An oval CD player, 153 x 129 mm at the rim, needs a top that swings 65° on two 2.5 mm pins along y at x −66, z 11 (x, y from the spindle, z from the table), free at y ±24 to ±27; open, it stops on case seats 8 mm from the pivot, at y ±10.1 to ±13.7, and must bear 5 N at its far edge. Shut, it clears a 120 mm disc topped at z 20.5 by 1 mm, surrounds a lip on a 149.6 x 125.6 mm oval that stops at x −56, short of the hinge, presses a switch at (51, −38.5) to z 13.5, and is held by a nose 3 mm wide, at z 14.6 to 16, that reaches x 71.4 and withdraws 2.1 mm. A control pod rests on it at z 25.7, with a 60.6 mm round underside and three 3.8 mm bosses at radius 34.2, ±60° and 180° from the front; 200,000 a year, and falls of 75 cm happen.

The open lid is the hard case. 5 N at 142.5 mm, held 8 mm from the pivot, makes 89 N, so each arm and each stop lug carries about 45 N. An arm of 3 x 6 mm sees 45 × 7 / 18 ≈ 18 MPa, and more at its root's corners. I choose PC-ABS, which is tougher than ABS in a fall, and lead ribs from arms and lugs into the field.

The shell is injection moulded, 1.4 mm thick at skirt and field. Its skirt clears the lip by 0.3 mm. Pivot holes and catch eye lie below the skirt's edge, so slides can pass under it.

The catch is a loop, 2 x 8.4 mm, with a 4.8 x 2.1 mm eye; the nose enters it by 1.6 mm. The loop's tip is bevelled, to find its slot and push the nose aside on closing. A cross-shaped peg presses the switch without a thick section. The pod's underside drops through a 61.2 mm opening, and three cups take its bosses, with countersunk screws from below.

The part in FreeCAD (millimetres):

```python
"""Lid."""

import FreeCAD as App
import Part
from FreeCAD import Vector
from math import atan2, cos, degrees, radians, sin, tan

A, B = 76.5, 64.5
WALL = 1.4
DRAFT = 0.7
PLAY = 0.3
SKIRT_Z, EDGE_Z, FIELD_Z = 17.8, 21.8, 25.7
CREST, FIELD = (61.5, 55.3, 27.3), (56.5, 52.6, FIELD_Z)
GROOVE = [(FIELD[0] - inset, FIELD[1] - inset, FIELD_Z - deep) for inset, deep in ((0.4, 0.35), (0.8, 0))]
LID_OUT = [(A, B, SKIRT_Z), (A - 0.1, B - 0.1, EDGE_Z), CREST, FIELD, *GROOVE]
LID_IN = [(A - WALL, B - WALL, SKIRT_Z), (75, 63, 20.9), (61.5, 55.2, 25.7), (56.8, 52.8, FIELD_Z - WALL)]
LID_MIDDLE = [[(o + i) / 2 for o, i in zip(*rows)] for rows in zip(LID_OUT, LID_IN)]
LID_OPENING_R, RIB_END_X = 30.6, -48
HINGE_X = -66
HINGE_Z = 11
ARM_Y, ARM_R = (24, 27), 3
CHEEKS_Y = [(10.6, 13.2), (17, 19.4)]
PIN_HOLE_D = 2.6
STOP_X, STOP_Y, STOP_Z, STOP_WEB_Z = (-63.3, -61.2), CHEEKS_Y[0], 18.8, 21.4  # two lugs that stop the open lid
LOOP_X, LOOP_HALF, LOOP_Z, EYE_HALF, EYE_Z = (69.8, 71.8), 4.2, 11.5, 2.4, (14.5, 16.6)
LOOP_LEAD = (1.5, 2.5)
SWITCH_AT = (51, -38.5)
SWITCH_Z = 13.5
POD_Z = 30.2
BOARD_T = 0.8
CONTROL_Z = 23.7
CONTROL_TOP, COVER_Z = CONTROL_Z + BOARD_T, CONTROL_Z - 1.2


def polar(r, angle):
    """A place on the pod, at an angle from the front."""
    return r * sin(radians(angle)), -r * cos(radians(angle))


POD_SCREWS = [polar(34.2, a) for a in (-60, 60, 180)]
POD_BOSS_D, POD_HEAD_D, POD_HEAD_Z = 3.8, 3.2, COVER_Z + 0.1  # countersunk heads, clear of the disc


def oval(rows):
    """A loft through ellipses."""
    wires = [Part.Wire(Part.Ellipse(Vector(0, 0, z), a, b).toShape()) for a, b, z in rows]
    return Part.makeLoft(wires, True, True)


def block(xs, ys, z0, z1, draft=DRAFT, flare=0):
    """A rib or pocket that has its sizes at z0 and narrows toward z1; flare makes a gusset of its +x end."""
    ends = [(z0, 0, xs[1]), (z1, abs(z1 - z0) * tan(radians(draft)), xs[1] + flare)]
    wires = []
    for z, d, x in ends:
        corners = [(xs[0] + d, ys[0] + d), (x - d, ys[0] + d), (x - d, ys[1] - d), (xs[0] + d, ys[1] - d)]
        wires.append(Part.makePolygon([Vector(px, py, z) for px, py in corners + corners[:1]]))
    return Part.makeLoft(wires, True, True)


def posts(places, d, z0, z1):
    """Bosses or holes from z0 to z1."""
    return [Part.makeCylinder(d / 2, z1 - z0, Vector(x, y, z0)) for x, y in places]


def along_y(x, z, d, ys):
    return Part.makeCylinder(d / 2, ys[1] - ys[0], Vector(x, ys[0], z), Vector(0, 1, 0))


def countersinks(places):
    """Holes for the pod's screws, sunk from below."""
    holes = posts(places, 2, COVER_Z, CONTROL_TOP)
    head_r = POD_HEAD_D / 2 + POD_HEAD_Z - COVER_Z
    for x, y in places:
        holes.append(Part.makeCone(head_r, head_r - 1, 1, Vector(x, y, COVER_Z)))
    return holes


def span(half, middle=0):
    return middle - half, middle + half


def both(ys):
    return [ys, (-ys[1], -ys[0])]


def web(outline, ys):
    """A drafted web between ys, from an outline in x and z that starts at its foot; a third number rounds that corner."""
    points = [Vector(corner[0], -B, corner[1]) for corner in outline]
    plate = Part.Face(Part.makePolygon(points + points[:1])).extrude(Vector(0, 2 * B, 0))
    for x, z, r in (corner for corner in outline if len(corner) == 3):
        place = Vector(x, 0, z)
        edge = min(plate.Edges, key=lambda e: e.CenterOfMass.distanceToPoint(place))
        plate = plate.makeFillet(r, [edge])
    return plate.common(block((-2 * A, 0), ys, outline[0][1], POD_Z, -DRAFT))


top, (back, front) = CREST[2], span(ARM_R, HINGE_X)
arm = [(back, HINGE_Z), (front, HINGE_Z), (front + 0.08, SKIRT_Z + 0.2, 2), (front + 16, top), (-A, top), (-A, SKIRT_Z), (back - 0.08, SKIRT_Z)]
lug = [(STOP_X[0], STOP_Z), (STOP_X[1], STOP_Z), (STOP_X[1] + 4, top), (-A, top), (-A, STOP_WEB_Z), (STOP_X[0] - 0.03, STOP_WEB_Z, 0.7)]

# the cross-shaped peg that presses the lid switch
inside = block(span(1.8, SWITCH_AT[0]), span(0.5, SWITCH_AT[1]), SWITCH_Z, top, -DRAFT).fuse(
    block(span(0.5, SWITCH_AT[0]), span(1.8, SWITCH_AT[1]), SWITCH_Z, top, -DRAFT)
).removeSplitter()
for outline, pair in ((arm, ARM_Y), (lug, STOP_Y)):  # hinge arms and stop lugs; a rib leads each one's load on into the field
    for ys in both(pair):
        inside = inside.fuse(web(outline, ys))
        inside = inside.fuse(block((STOP_X[1], RIB_END_X), span(0.8, sum(ys) / 2), COVER_Z, top, -DRAFT, flare=30))
inside = inside.common(oval([*[(A - 0.2, B - 0.2, z) for z in (0, EDGE_Z - 0.5)], *LID_MIDDLE[2:]]))  # all end inside the skin

lid = oval(LID_OUT).cut(oval(LID_IN)).fuse(inside)
for ys in both(ARM_Y):
    lid = lid.fuse(along_y(HINGE_X, HINGE_Z, 2 * ARM_R, ys))
lid = lid.cut(along_y(HINGE_X, HINGE_Z, PIN_HOLE_D, span(B)))

# the loop that the knob's nose holds; its tip is bevelled toward the nose and on both sides
lead_z = LOOP_Z + LOOP_LEAD[1]
lid = (
    lid.fuse(block(LOOP_X, span(LOOP_HALF), lead_z, EDGE_Z + 1, -DRAFT))
    .fuse(block((LOOP_X[0], LOOP_X[1] + LOOP_LEAD[0]), span(LOOP_HALF), lead_z, LOOP_Z, degrees(atan2(*LOOP_LEAD))))
    .cut(block((LOOP_X[1], A), span(LOOP_HALF + 1), lead_z, LOOP_Z, -DRAFT))
    .cut(block(span(2, sum(LOOP_X) / 2), span(EYE_HALF), *EYE_Z, draft=0))
)

lid = (
    lid.cut(posts([(0, 0)], 2 * LID_OPENING_R, FIELD_Z - WALL, FIELD_Z))
    .fuse(posts(POD_SCREWS, 6, COVER_Z, FIELD_Z - WALL))  # cups for the pod's bosses
    .cut(posts(POD_SCREWS, POD_BOSS_D + PLAY, CONTROL_TOP, FIELD_Z))
    .cut(countersinks(POD_SCREWS))
)

result = lid
Part.show(result)
```
